- Frame of a fanless servo motor. It must pass about 470 W to a 40 C room with its surface under 115 C. 3,000 a year.
- Datum: front face, on the shaft axis.
- Stator: steel, 160 mm diameter, from 68 to 293 mm behind the datum; its winding heads reach 35 mm further each way. It reacts 75 N m.
- End shields, 343 mm apart: spigots 169.9 mm diameter, 8 mm long, with O-rings; M8 screws at (±57, ±78). A 4 mm pin at (0, -90.5) clocks the rear one.
- Four M12 machine screws at (±76, ±76) go in from behind and need 22 mm clear width.
- On top, 318 mm back: a 41 mm square connector elbow with M3 screws on a 31.75 mm square, and an M4 earth terminal 11 mm behind its centre. Stator leads and two brake leads from the front end rise into it.
- The 48 kg motor hangs from two M8 eyes.
- A rating plate lies on top, its centre 49.5 mm back, on two 2 mm drive rivets 70 mm apart along the shaft.

The section hardly changes over 343 mm and has to shed heat, so I extrude it in 6063-T6 and machine the fits, seats, threads and the lead opening.

- **Outside:** 192 mm across, with 24 grooves 5 mm wide and 6 mm deep. They add about 250 mm to a 745 mm outline. The four corner recesses clear the M12 screws, and two of them take the eyes.
- **Stator seat:** 159.9 mm, so 0.1 mm tight. Aluminium outgrows steel by 0.0018 mm/K here, and a dry fit would loosen 55 K above room temperature. The stack is therefore bonded in hot. A keyway below and two snap-ring grooves secure it as well.
- **Ends:** registers 170 mm in diameter and 8.5 mm deep, with cones that ease the O-rings in.
- **Leads:** a channel 8.3 mm wide in the extruded bore takes the brake leads over the stack. A 24 x 16 mm slot leads up into the elbow.
- **Elbow seat:** milled flat and left bare, so that the earth terminal touches metal.
- **Heat:** the frame can't pass 470 W by its own surface. At 115 C still air and radiation take about 15 W/m²K x 75 K from 0.26 m², or 290 W, and 380 W even if the grooves count in full. The rest leaves through the front shield, whose joints stay free of paint. That cools the frame's front end to about 100 C and its mean to 110 C, so the surface sheds 270 W and the mount must take 200 W. Shield and joints cost about 25 K more. I therefore ask the machine's designer for a mount that takes 200 W at 75 C in the 40 C room. A painted aluminium plate 600 x 600 x 20 mm, free on both sides, does: 0.73 m² x 11 W/m²K x 29 K on average is 230 W. On a mount that takes no heat, the motor's continuous loss must be held to 290 W.

The part in build123d (millimetres):

```python
"""Housing. Origin on the front face; Z points forward and Y up.

Places named _X, and the x of the eyes, are the motor's x: they count forward from its mounting face, 17 in front of this origin.
"""

import math
from functools import cache
from build123d import *

HALF = 96                       # half the flange, and the height of the shaft
FLANGE_T = 17
HOUSING_L = 343
HOUSING_X = -FLANGE_T
SHIELD_X = HOUSING_X - HOUSING_L
LEAD_IN = 0.5
JIG_POINT = 118                 # of the twist drills in the jigs
PITCH = {2.5: 0.45, 3: 0.5, 4: 0.7, 5: 0.8, 8: 1.25, 10: 1.5}
TAP_DRILL = {2.5: 2.05, 3: 2.5, 4: 3.3, 5: 4.2, 8: 6.8, 10: 8.5}
TIE_POINTS = [(u * 57, v * 78) for u, v in ((1, 1), (-1, 1), (-1, -1), (1, -1))]
TIE_THREAD = 20
PIN_D = 4
PIN_L = 10
RECESS, RECESS_R = 64, 12
GROOVE_W, GROOVE_FIRST, GROOVE_PITCH, GROOVES = 5, 39, 9.5, 3
GROOVE_DEPTH = 6                # leaves 2.5 beside the threads of the eyes
EDGE_BREAK, ROOT_BREAK = 0.4, 1  # the die's small radii
STATOR_R, SHRINK = 80, 0.05     # a side, metal to metal; the film isn't drawn
SEAT_R = STATOR_R - SHRINK
RAW_BORE_R = 78                 # as extruded, with stock for the die's 1.3 on the diameter and for uneven walls
RELIEF_BORE_R = 80.5            # round the winding heads
STOP_RING, STOP_RING_T, STOP_GROOVE_W = (77.5, 82), 2.5, 2.65  # a snap ring at each end of the stack
STACK_PLAY = 0.3
CHANNEL_W, CHANNEL_R = 8.3, 83.5  # for the brake leads
STATOR_KEYWAY_W, STATOR_KEYWAY_R = 8.05, 83.2
REGISTER_R = 85
REGISTER_DEPTH = 8.5
EYE_Y = 83.5                    # the ring swings 1.5 clear of the recess's wall
EYES = [(-EYE_Y, -243, -25), (EYE_Y, -80, 98)]  # y, x, and the turn at which each eye seats
EYE_SEAT_D, EYE_SEAT_Z, EYE_THREAD = 21, RECESS - 0.3, 15.5
ELBOW_X = -335
ELBOW_SEAT, ELBOW_SEAT_Z = (42, 42, 4), HALF - 0.3  # milled, and masked from the paint: the earth lug lies on bare metal
LEAD_SLOT = (24, 16)
LEAD_SLOT_X = ELBOW_X + 3
EARTH_X = ELBOW_X - 11
EARTH_THREAD = 8
PLATE_X = -66.5
RIVET_SPAN = 70
RIVET_D = 2
RIVET_DEPTH = 6
SHIELD_PIN, SHIELD_PIN_OUT = (0, -90.5), 2.5  # clocks the shield on the housing
MS_HOLES = 31.75
ELBOW_THREAD = 8
SHEET, SHEETS, STACK_X = 0.5, 450, -85  # the count is nominal: sheets are taken off until the pressed stack is at most one sheet short of its length
STACK_L = SHEET * SHEETS
O_RING_LEAD = {3: (0.9, 1.8), 2: (0.7, 1.4)}  # cord: width and length of the cone that eases it into a bore


def bore(radius, mouth, floor, inner, lead=(LEAD_IN, LEAD_IN)):
    """The turned outline of a bore with its lead-in."""
    way = math.copysign(1, floor - mouth)
    return [(radius + lead[0], mouth), (radius, mouth + way * lead[1]), (radius, floor), (inner, floor)]


def housing_end(clear):
    """The register for a shield, a relief so far in, and the cone that leads into the stator's seat."""
    return bore(REGISTER_R, 0, -REGISTER_DEPTH, RELIEF_BORE_R, O_RING_LEAD[3]) + [(RELIEF_BORE_R, -clear), (SEAT_R - 0.5, -clear - 3)]


HOUSING_FRONT, HOUSING_REAR = housing_end(HOUSING_X - STACK_X), housing_end(STACK_X - STACK_L - SHIELD_X - STOP_RING_T)
STOP_RINGS_X = (STACK_X - STACK_L - STOP_RING_T, STACK_X + STACK_PLAY)  # the rear face of each ring and of its groove
STANDING = (Align.CENTER, Align.CENTER, Align.MIN)


def polar(radius, angle):
    return radius * math.cos(math.radians(angle)), radius * math.sin(math.radians(angle))


def circle_of(radius, count, first=0):
    return [polar(radius, first + k * 360 / count) for k in range(count)]


def square_of(side):
    return circle_of(side / math.sqrt(2), 4, 45)


def turn_corners(corners, angle):
    c, s = polar(1, angle)
    return [(p[0] * c - p[1] * s, p[0] * s + p[1] * c, *p[2:]) for p in corners]


def rounding(before, corner, after):
    """Start, middle and end of the arc that rounds a corner; the bare corner if it has no radius."""
    tip = Vector(*corner[:2])
    if len(corner) == 2:
        return [tip]
    back, on = ((Vector(*p[:2]) - tip).normalized() for p in (before, after))
    half, radius = math.radians(back.get_angle(on)) / 2, corner[2]
    return [tip + back * (radius / math.tan(half)), tip + (back + on).normalized() * (radius / math.sin(half) - radius), tip + on * (radius / math.tan(half))]


def outline(corners, plane=Plane.XZ):
    """A closed sketch through (u, v) corners; a third number rounds that corner."""
    bends = [rounding(corners[k - 1], corner, corners[(k + 1) % len(corners)]) for k, corner in enumerate(corners)]
    edges = []
    for before, bend in zip(bends[-1:] + bends, bends):
        edges += [Edge.make_line(before[-1], bend[0])] if (before[-1] - bend[0]).length > 1e-6 else []
        edges += [Edge.make_three_point_arc(*bend)] if len(bend) == 3 else []
    with BuildSketch() as sketch:
        add(Face(Wire(edges)))
    return plane * sketch.sketch


def above(path, z):
    """All that lies between a turned outline and the level z: what the tool takes away."""
    return outline(path + [(path[-1][0], z), (path[0][0], z)])


def band(inner, outer, z0, z1, edge=0):
    """The section of a plain ring."""
    return outline([(r, z, edge) if edge else (r, z) for r, z in ((inner, z0), (outer, z0), (outer, z1), (inner, z1))])


def drill_depth(d, thread):
    return thread + 2.5 * PITCH[d]


@cache
def tapped_hole(d, thread):
    """A blind tapped hole along -Z with its drill point."""
    core, depth = TAP_DRILL[d] / 2, drill_depth(d, thread)
    with BuildPart() as hole:
        revolve(outline([(0, 1), (d / 2, 1), (d / 2, -thread), (core, -thread), (core, -depth),
                         (0, -depth - core * math.tan(math.radians(20)))]), Axis.Z)
    return hole.part


@cache
def drilled_hole(d, depth, point=140):
    """A blind hole along -Z with its drill point."""
    with BuildPart() as hole:
        revolve(outline([(0, 1), (d / 2, 1), (d / 2, -depth), (0, -depth - d / 2 / math.tan(math.radians(point / 2)))]), Axis.Z)
    return hole.part


def upward(z):
    """Locations on this plane drill along +Z."""
    return Plane.XY.offset(z).rotated((0, 180, 0))


def housing_corners():
    """The extruded outline: flat bands, cooling grooves and corner recesses."""
    floor, half = HALF - GROOVE_DEPTH, GROOVE_W / 2
    wall = [(floor, half - ROOT_BREAK), (floor + ROOT_BREAK, half), (HALF - EDGE_BREAK, half), (HALF, half + EDGE_BREAK)]
    groove = [(u, -v) for u, v in reversed(wall)] + wall
    side = [(u, GROOVE_FIRST + k * GROOVE_PITCH + v) for k in range(GROOVES) for u, v in groove]
    side += [(HALF, RECESS - EDGE_BREAK), (HALF - EDGE_BREAK, RECESS)]
    quarter = side + [(RECESS, RECESS, RECESS_R)] + [(v, u) for u, v in reversed(side)]
    return [p for k in range(4) for p in turn_corners(quarter, 90 * k)]


def housing_hollow():
    """The extruded bore with its lead channel."""
    with BuildSketch() as hollow:
        Circle(RAW_BORE_R)
        RectangleRounded(CHANNEL_W, CHANNEL_R, 1.5, align=(Align.CENTER, Align.MIN))
    return hollow.sketch


top = Plane((0, HALF, -HOUSING_X), x_dir=(1, 0, 0), z_dir=(0, 1, 0))  # its Y is the motor's -x
shelf, pad = top.offset(EYE_SEAT_Z - HALF), top.offset(ELBOW_SEAT_Z - HALF)
with BuildPart() as housing:
    extrude(outline(housing_corners(), Plane.XY), -HOUSING_L, dir=(0, 0, 1))
    extrude(housing_hollow(), -HOUSING_L, mode=Mode.SUBTRACT)
    Hole(SEAT_R)
    Box(STATOR_KEYWAY_W, STATOR_KEYWAY_R, HOUSING_L, align=(Align.CENTER, Align.MAX, Align.MAX), mode=Mode.SUBTRACT)
    revolve(above(HOUSING_FRONT, 1), Axis.Z, mode=Mode.SUBTRACT)
    revolve(above([(r, -HOUSING_L - z) for r, z in HOUSING_REAR], -HOUSING_L - 1), Axis.Z, mode=Mode.SUBTRACT)
    for x in STOP_RINGS_X:
        revolve(band(0, STOP_RING[1], x - HOUSING_X, x - HOUSING_X + STOP_GROOVE_W), Axis.Z, mode=Mode.SUBTRACT)
    with Locations(Plane.XY, upward(-HOUSING_L)), Locations(*TIE_POINTS):
        add(tapped_hole(8, TIE_THREAD), mode=Mode.SUBTRACT)
    with Locations(upward(-HOUSING_L)), Locations(SHIELD_PIN):
        add(drilled_hole(PIN_D, PIN_L - SHIELD_PIN_OUT, JIG_POINT), mode=Mode.SUBTRACT)
    with Locations(shelf), Locations(*[(y, -x) for y, x, _ in EYES]):
        Cylinder(EYE_SEAT_D / 2, 10, align=STANDING, mode=Mode.SUBTRACT)
        add(tapped_hole(8, EYE_THREAD), mode=Mode.SUBTRACT)
    with BuildSketch(top), Locations((0, -LEAD_SLOT_X)):
        SlotOverall(*LEAD_SLOT)
    extrude(amount=-20, mode=Mode.SUBTRACT)
    with BuildSketch(pad), Locations((0, -ELBOW_X)):
        RectangleRounded(*ELBOW_SEAT)
    extrude(amount=1, mode=Mode.SUBTRACT)
    with Locations(pad):
        with Locations(*[(u, v - ELBOW_X) for u, v in square_of(MS_HOLES)]):
            add(tapped_hole(3, ELBOW_THREAD), mode=Mode.SUBTRACT)
        with Locations((0, -EARTH_X)):
            add(tapped_hole(4, EARTH_THREAD), mode=Mode.SUBTRACT)
    with Locations(top), Locations((0, -PLATE_X)), GridLocations(0, RIVET_SPAN, 1, 2):
        Hole(RIVET_D / 2, RIVET_DEPTH)

result = housing.part
```
